Inside the cover of a fibre splicer, two ceramic pins press the glass fibre into its grooves. Design what guides and keeps them. Datum: centre of the lamp board's underside; fibre along y, 14.5 below.

- Pins at y ±4.3, vertical: shank 3.6, collar 5 across and 1 thick, tail 2.6. Hanging free, the collar's underside must stop 6.0 below the board. They lift up to 1.3 and must slide under a 0.07 N spring, 3.5 outside, which sits round the tail and bears on the board.
- Screws: 2.2 tapping, head 4.2, from below through the board at y ±11.5.
- Two light beams run from the fibre at y 0 up to lamps at x ±14.5. Keep 1 mm round each beam's axis free.
- An electric arc burns at the fibre.

2,000 a year.

The arc is close below, so I take glass-filled PPS, which stands its heat. It is moulded with every opening along one pull, so no slides are needed.

Each pin has a stepped bore. The upper part is 5.5 at the top, narrowing to 5.3 at the step, which leaves the collar and spring loose. The step, 6.0 below the board, catches the collar. Below it a 3.8 hole guides the 3.6 shank over 2.5 mm; 0.1 a side lets it slide under so light a spring. The board closes the bores, so pins and springs are captive once the block is screwed up.

The beams limit the width. At the block's lower face, 6 above the fibre, a beam's axis is 6 from the middle. A block 8.4 wide, about 4.1 a side there after draft, stays 1.3 clear of it and still leaves 1.4 of wall beside the bores. A 1 mm flange, 29 long, takes the two screws.

CAD program (CadQuery, mm):

```python
"""Presser block. The lamp board's underside, the brief's datum, is at z = 126.5; the fibre is at z = 112."""

import cadquery as cq

DRAFT = 1
CLEAR = 2.4
PRESSER_Y = 4.3
PRESSER_SEAT = 120.5
LAMP_Z = 126.5
LAMP_SCREW_Y = 11.5
BLOCK_FLANGE = 1
SIDES = (1, -1)


def centred(length, width, r):
    return cq.Sketch().rect(length, width).vertices().fillet(r)


pressers = [(0, s * PRESSER_Y) for s in SIDES]
screws = [(0, s * LAMP_SCREW_Y) for s in SIDES]

flange = (
    cq.Workplane("XY", origin=(0, 0, LAMP_Z))
    .placeSketch(centred(8.4, 2 * LAMP_SCREW_Y + 6, 2))
    .extrude(-BLOCK_FLANGE)
)
body = (
    cq.Workplane("XY", origin=(0, 0, LAMP_Z - BLOCK_FLANGE))
    .placeSketch(centred(8.4, 17.2, 2))
    .extrude(-(LAMP_Z - BLOCK_FLANGE - (PRESSER_SEAT - 2.5)), taper=DRAFT)
)

block = (
    flange.union(body)
    .faces(">Z").workplane(origin=(0, 0, LAMP_Z))
    .pushPoints(pressers).circle(5.5 / 2).cutBlind(PRESSER_SEAT - LAMP_Z, taper=DRAFT)
    .faces(">Z").workplane(origin=(0, 0, LAMP_Z))
    .pushPoints(pressers).hole(3.8)
    .faces(">Z").workplane(origin=(0, 0, LAMP_Z))
    .pushPoints(screws).hole(CLEAR)
)

result = block
```
